- Closes the hub bore of a road wheel against water and dirt, and gives it a finished face.
- Datum: the flat outer face of the wheel's boss, 62 mm in diameter.
- The bore is 48 mm in diameter. A groove 50 mm in diameter runs round it from 10.5 to 14.5 mm below the face.
- On driven wheels the axle's end stands 26 mm below the face.
- It goes on by hand, without tools, and must stay on over potholes and under a hose.
- It can be levered off to reach the axle nut.
- Sun, salt and brake dust.
- 800 a year.

The groove invites a snap fit, so the cap is a disc with four barbed fingers, moulded in ASA. ASA stands sunlight without paint. Two slides in the mould form the barbs.

The disc is 62 mm in diameter and matches the boss. The fingers reach 14 mm down, well clear of the axle at 26 mm. Their rounded barbs measure 48.8 mm across, so each finger bends 0.4 mm on its way through the 48 mm bore and springs out in the groove.

The root is 2.15 mm thick, but curved across its width, so its outer face lies 1.5 mm from the neutral axis and its inner edges 1.8 mm. With the barb 11.3 mm down, the strain is 3 x 1.8 x 0.4 / 11.3² = 1.7% at those edges, in compression, and 1.4% on the outer face, in tension. ASA yields at about 3%, and takes this for a few fittings. The back of each barb slopes, so a lever under the rim draws the cap off again. A plain rim would lie flat on the boss and flush with its edge, and no lever would get under it. So the rim has a notch in its underside, 10 mm wide, 1.5 mm high and 4 mm deep from the edge, over one of the fingers and in line with one of the slides, which forms it. That leaves 3 mm of the rim on the boss to close the bore. The wheel's spokes rise almost level with the boss, so the cap goes on with its notch between two of them, where the lever has room to tip.

The fingers are about 15 mm wide. A full ring would be too stiff to snap in.

The part in CadQuery (millimetres):

```python
"""Centre cap."""

import cadquery as cq

PILOT_D = 48

r = PILOT_D / 2

# profile (radius, z), or (radius, z, rounding) where a corner is rounded
corners = [
    (0, 1),
    (21.8, 1, 1),
    (22.1, -14, 0.6),
    (r - 0.4, -14, 0.6),
    (r + 0.5, -11.3, 1),
    (r - 0.25, -10, 1),
    (r - 0.05, 0),
    (31, 0),
    (30.8, 3, 1.5),
    (0, 3.5),
]
profile = cq.Sketch().polygon([c[:2] for c in corners + corners[:1]])
for u, v, radius in (c for c in corners if len(c) == 3):
    profile = profile.reset().vertices(cq.selectors.NearestToPointSelector((u, v, 0))).fillet(radius)
profile.reset()

# four barbed fingers
cap = cq.Workplane("XZ").placeSketch(profile).revolve(360, (0, 0, 0), (0, 1, 0))
gap = (
    cq.Workplane("XY", origin=(0, 0, -15))
    .moveTo(7, 7)
    .rect(23, 23, centered=False)
    .workplane(offset=15)
    .moveTo(7.5, 7.5)
    .rect(22.5, 22.5, centered=False)
    .loft(ruled=True)
)
for i in range(4):
    cap = cap.cut(gap.rotate((0, 0, 0), (0, 0, 1), 90 * i))

# the fingers' sides, all round but for the root
cap = (
    cap.faces()
    .filter(lambda f: f.geomType() in ("PLANE", "BSPLINE") and -13 < f.Center().z < -1)
    .edges()
    .filter(lambda e: e.Center().z < -0.5)
    .chamfer(0.4)
)

# notch for a lever, with draft along the slide's travel
notch = (
    cq.Workplane("XZ", origin=(0, 32, 0))
    .moveTo(-5, -1)
    .rect(10, 2.5, centered=False)
    .workplane(offset=5)
    .moveTo(-4.9, -1)
    .rect(9.8, 2.4, centered=False)
    .loft(ruled=True)
)

result = cap.cut(notch)
```
